The tray under a drone's body. z = 0 on its top face, x across, nose toward -y.

- Above: a plate 192 mm square, corner radius 34, on a 3 mm wide gasket. Its posts end at z = -15, at (±82, ±35) and (±35, ±82), for 2.9 mm screws with 6.4 mm sealing washers.
- Payload rails: against z = -27.2, M3 at (±47, ±31); 40 N.
- Payload connector: 28 × 14 mm at (0, 27).
- Cameras: windows at (±65, ±65), z = -35.2. Altimeter: (81, 0), z = -27.2. Each has a 10 mm nose, a 12 mm body on an O-ring, a flange 7 mm above the outside and two M2 screws 17 mm apart, along x (altimeter: y).
- Computer: M2.5 at x ±34, y 10 and -30. Radios: x ±22, y ±44 and ±70. Their screws come from below and have a sealing coat under the head. Together 20 W.
- Openings: 16 mm at (62, -20) and (-62, 20), each closed by a 24 mm membrane vent glued inside; 8 mm at (32, -68) for a cable's rubber grommet.
- Rain; 300 a year.

Twenty watts must leave a sealed box, so the tray is metal and the computer and radios are screwed flat to its floor. With its lobes and bosses it would waste a great deal of milled stock. I cast it in A356 by the lost-wax method, with walls of 1.3 mm.

The floor lies at z = -27.2, where the rails seat. Four rounded lobes reach 8 mm lower for the cameras. Each sensor has a cast seat with a recess for its O-ring, and two small bosses for its M2 threads.

The eight fixing screws sit in wells open to the outside. Each well ends in a 2 mm floor against the plate's post, so the screw heads are sunk and the washers seal there. Bosses inside, which end 8 mm above the outer face, give the rails' M3 screws 6 mm of blind thread, which lets no water in. Small holes are drilled in a jig after casting, and the threads are tapped.

The model, in FreeCAD:

```python
"""Belly."""

import FreeCAD as App
import Part
from FreeCAD import Vector
from math import cos, radians, sin, tan

DRAFT = 1
CLEAR_29 = 3.3
CLEAR_M25 = 2.9
BELLY_WELL_FLOOR = 2
SEAL_WELL = 6.8
BELLY_W = 192
BELLY_R = 34
BELLY_WALL = 1.3
BELLY_DEPTH = 27.2
LOBE_AT = 65
LOBE_DEPTH = 35.2
BELLY_ROWS = [(0, 189, 32.5), (-13, 187.5, 32), (-21.5, 177, 30), (-BELLY_DEPTH, 152, 24)]  # z, width, corner radius
BELLY_SCREWS = [(a * x, b * y) for x, y in ((82, 35), (35, 82)) for a in (1, -1) for b in (1, -1)]
BELLY_SEAT, DIMPLE, DIMPLE_D, DIMPLE_TOP = -15, (73, 86), 5, -22
EYE_D, EYE_GLAND, EYE_SCREWS, EYE_SEAT, EYE_THREAD = 10, 12.4, 17, 7, 5
STATIC_PORT = (62, -20)
STATIC_D = 16
ALTIMETER_X = 81  # beside all that the payload on the rails sweeps
RAIL_SCREWS, RAIL_THREAD, PAYLOAD_PLUG, PAYLOAD_PLUG_Y = (94, 62), 6, (28, 14), 27
VISION_Y = -10
VISION_SCREWS = (68, 40)
RADIO_Y = 57
RADIO_SCREWS = (44, 26)
NOSE_CABLE_ENTRY = (32, -68)
NOSE_GROMMET = 8


def outline(points):
    """A flat face through corners (x, y), or (x, y, radius) where they are rounded."""
    corners = []
    for before, here, after in zip([points[-1], *points], points, [*points[1:], points[0]]):
        p = Vector(here[0], here[1], 0)
        if len(here) == 2 or not here[2]:
            corners.append([p])
            continue
        a, b = ((Vector(q[0], q[1], 0) - p).normalize() for q in (before, after))
        half = a.getAngle(b) / 2
        corners.append([p + a * (here[2] / tan(half)), p + (a + b).normalize() * (here[2] / sin(half) - here[2]), p + b * (here[2] / tan(half))])
    edges = []
    for corner, following in zip(corners, [*corners[1:], corners[0]]):
        if len(corner) == 3:
            edges.append(Part.Arc(*corner).toShape())
        if (corner[-1] - following[0]).Length > 1e-6:
            edges.append(Part.makeLine(corner[-1], following[0]))
    return Part.Face(Part.Wire(edges))


def grid(w, l):
    return [(w / 2, l / 2), (-w / 2, l / 2), (-w / 2, -l / 2), (w / 2, -l / 2)]


def circle_of(radius, count, start=0):
    return [polar(radius, start + 360 * k / count) for k in range(count)]


def polar(radius, angle):
    return radius * cos(radians(angle)), radius * sin(radians(angle))


def rounded(w, l, r):
    return outline([(*corner, r) for corner in grid(w, l)])


def taper(height, draft=DRAFT):
    return abs(height) * tan(radians(draft))


def turned(points):
    """Revolves a section of (radius, z) corners about Z."""
    section = outline(points).rotated(Vector(0, 0, 0), Vector(1, 0, 0), 90)
    return section.revolve(Vector(0, 0, 0), Vector(0, 0, 1), 360)


def block(w, l, r, z0, z1):
    return rounded(w, l, r).translated(Vector(0, 0, z0)).extrude(Vector(0, 0, z1 - z0))


def boss(d, z0, z1, draft=0):
    """A round boss of diameter d at z0, which narrows by the draft toward z1."""
    return turned([(0, z0), (d / 2, z0), (d / 2 - taper(z1 - z0, draft), z1), (0, z1)])


def drilled(d, z0, z1):
    """A blind hole from z0 to z1 that ends in the drill's point."""
    return turned([(0, z0), (d / 2, z0), (d / 2, z1), (0, z1 + (0.3 if z1 > z0 else -0.3) * d)])


def at(points, shape):
    """Copies of a shape, one moved to each point (x, y)."""
    return [shape.translated(Vector(x, y, 0)) for x, y in points]


def placed(placements, shapes):
    """Copies of all the shapes in each of the placements."""
    return [shape.transformed(place.toMatrix()) for place in placements for shape in shapes]


def screw_well(z_floor, z_out, head, clearance, floor, wall=1.3):
    """A hollow boss from a shell's outside (z_out) to a seat at z_floor: the solid, and what is cut from it."""
    way = 1 if z_out > z_floor else -1
    seat, grow = z_floor + way * floor, taper(z_out - z_floor)
    well = boss(head + 2 * wall + 2 * grow, z_out, z_floor, DRAFT)
    hollow = turned([(0, z_floor), (clearance / 2, z_floor), (clearance / 2, seat), (head / 2, seat), (head / 2 + grow, z_out + way), (0, z_out + way)])
    return well, hollow


EYES = [App.Placement(Vector(x, y, -LOBE_DEPTH), App.Rotation()) for x, y in grid(2 * LOBE_AT, 2 * LOBE_AT)]
ALTIMETER = App.Placement(Vector(ALTIMETER_X, 0, -BELLY_DEPTH), App.Rotation(Vector(0, 0, 1), 90))
STATIC_PORTS = [(side * STATIC_PORT[0], side * STATIC_PORT[1]) for side in (1, -1)]
DIMPLES = grid(2 * DIMPLE[0], 2 * DIMPLE[1])
VISION_SEATS = [(x, y + VISION_Y) for x, y in grid(*VISION_SCREWS)]
RADIO_SEATS = [(x, y + side * RADIO_Y) for side in (1, -1) for x, y in grid(*RADIO_SCREWS)]
EYE_BOSSES = circle_of(EYE_SCREWS / 2, 2)


def belly_body(wall):
    """The tray with its four camera lobes, or with a wall the room in it."""
    lifts, insets = (0, 0.3, 0.7, 1), (1, 1, 0.75, 0.25)
    rows = []
    for (z, w, r), lift, inset in zip(BELLY_ROWS, lifts, insets):
        row = rounded(w - 2 * wall * inset, w - 2 * wall * inset, r - wall * inset)
        rows.append(row.translated(Vector(0, 0, z + wall * lift)).OuterWire)
    tray = Part.makeLoft(rows, True, True)
    lobe = turned([(0, wall), (15 - wall * 0.4, wall, 6 - wall), (26.2 - wall, 11.5 + wall * 0.4, 12 - wall), (27 - wall, LOBE_DEPTH - 5), (0, LOBE_DEPTH - 5)])
    return tray.fuse(placed(EYES, [lobe])).removeSplitter()


def belly_well():
    return screw_well(BELLY_SEAT, -BELLY_DEPTH, SEAL_WELL, CLEAR_29, BELLY_WELL_FLOOR)


def belly_casting():
    well, hollow = belly_well()
    floor = BELLY_WALL - BELLY_DEPTH
    wells = at(BELLY_SCREWS, well) + at(DIMPLES, boss(DIMPLE_D + 2 * BELLY_WALL, -LOBE_DEPTH, DIMPLE_TOP + BELLY_WALL))
    within = belly_body(BELLY_WALL / 2)
    wells = [solid.common(within) for solid in wells]

    belly = belly_body(0).fuse(block(BELLY_W, BELLY_W, BELLY_R, 0, -BELLY_WALL)).removeSplitter()
    belly = belly.cut(belly_body(BELLY_WALL))
    belly = belly.fuse(wells).removeSplitter()
    belly = belly.cut(at(BELLY_SCREWS, hollow) + at(DIMPLES, boss(DIMPLE_D, -LOBE_DEPTH, DIMPLE_TOP)))
    belly = belly.fuse(at(grid(*RAIL_SCREWS), boss(6.2, floor - 0.5, RAIL_THREAD + 2 - BELLY_DEPTH))).removeSplitter()

    eye = [boss(EYE_GLAND + 2.8, 0, EYE_SEAT - 0.4), *at(EYE_BOSSES, boss(4.4, 0, EYE_SEAT))]
    belly = belly.fuse(placed([*EYES, ALTIMETER], eye)).removeSplitter()
    gland = turned([(0, 0), (EYE_D / 2 + 0.1, 0), (EYE_D / 2 + 0.1, BELLY_WALL), (EYE_GLAND / 2, BELLY_WALL), (EYE_GLAND / 2, EYE_SEAT - 1), (EYE_GLAND / 2 + 0.4, EYE_SEAT - 0.4),
                    (EYE_GLAND / 2 + 0.4, EYE_SEAT), (0, EYE_SEAT)])
    belly = belly.cut(placed([*EYES, ALTIMETER], [gland]))

    openings = []
    for places, d in ((STATIC_PORTS, STATIC_D), ([NOSE_CABLE_ENTRY], NOSE_GROMMET)):
        openings += at(places, boss(d, -BELLY_DEPTH, floor))
    openings += at([(0, PAYLOAD_PLUG_Y)], block(PAYLOAD_PLUG[0] + 0.3, PAYLOAD_PLUG[1] + 0.3, 1, -BELLY_DEPTH, floor))
    return belly.cut(openings)


belly = belly_casting()
belly = belly.cut(at(VISION_SEATS + RADIO_SEATS, boss(CLEAR_M25, -BELLY_DEPTH, BELLY_WALL - BELLY_DEPTH)))
belly = belly.cut(at(grid(*RAIL_SCREWS), drilled(3, -BELLY_DEPTH, RAIL_THREAD - BELLY_DEPTH)))
belly = belly.cut(placed([*EYES, ALTIMETER], at(EYE_BOSSES, drilled(2, EYE_SEAT, EYE_SEAT - EYE_THREAD))))

result = belly
Part.show(result)
```
